At the back of a delivery robot, a removable panel closes a 160 x 72 mm service opening in a 3 mm plastic wall and carries the contacts that meet the charging dock. From the opening's centre, the dock's sprung contacts touch at its own height and 24 mm higher, on two brass strips of 90 x 10 x 3 mm, each held by M3 screws 64 mm apart, and the wall has M4 inserts at 176 x 60 mm. The panel also holds the main switch, a round rocker with a 23 mm bezel that snaps into a 20 mm hole in panels of 0.8 to 2.5 mm; it sees 29.6 V at 5 A and daily docking, and we build 1,000 a year.

Bare charging contacts sit on this panel, so it is moulded in flame-retardant ABS V0, which also insulates the strips from each other.

The plate is 192 x 92 mm and laps the opening by 16 mm at the sides and 10 above and below, enough to reach the inserts. Its thickness is 2.5 mm, the most that the switch's catches take.

Each strip lies on its own raised land, 1 mm high. The lands stiffen the plate where the dock pushes and bring the brass forward. With 10 mm strips at a pitch of 24, 14 mm of plastic stays between them.

The switch sits 23 mm below the centre. There its bezel clears the lower land by 4 mm, and its body still passes through the opening.

The back is flat, so it lies on the wall and takes the sprue out of sight. The rim has 3 degrees of draft, and the corners are rounded to 8 mm.

The model, in build123d:

```python
"""Charge panel."""

from build123d import *

CLEAR = {2: 2.4, 3: 3.4, 4: 4.5, 5: 5.5, 6: 6.6, 8: 9}  # clearance holes by screw size
PANEL = (192, 92, 2.5)
STRIP_RISE = (24, 0)
STRIP = (90, 10, 3)
STRIP_SCREWS = 64
ROCKER_DROP = 23
PANEL_SCREWS = (176, 60)


def pair(x, y):
    return [(x, y), (-x, y)]


def quad(x, y):
    return [*pair(x, -y), *pair(x, y)]


def grid(size, y=0):
    """The four corners of a hole pattern whose middle lies on the centre line."""
    return [(u, y + v) for u, v in quad(size[0] / 2, size[1] / 2)]


def drill(d, places, plane=Plane.XY):
    """Through holes square to a plane, in the piece that is being built."""
    with Locations(plane):
        with Locations(*places):
            Cylinder(d / 2, 1000, mode=Mode.SUBTRACT)


STRIP_HOLES = [p for rise in STRIP_RISE for p in pair(STRIP_SCREWS / 2, rise)]

with BuildPart() as panel:
    with BuildSketch():
        RectangleRounded(*PANEL[:2], 8)
    extrude(amount=PANEL[2], taper=3)
    with BuildSketch(Plane.XY.offset(PANEL[2])):  # a land under each strip
        with Locations(*[(0, rise) for rise in STRIP_RISE]):
            SlotOverall(STRIP[0] + 5, STRIP[1] + 5)
    extrude(amount=1, taper=30)
    drill(CLEAR[3], STRIP_HOLES)
    drill(CLEAR[4], grid(PANEL_SCREWS))
    drill(20, [(0, -ROCKER_DROP)])  # round rocker switch, 20 mm cut-out

result = panel.part
```
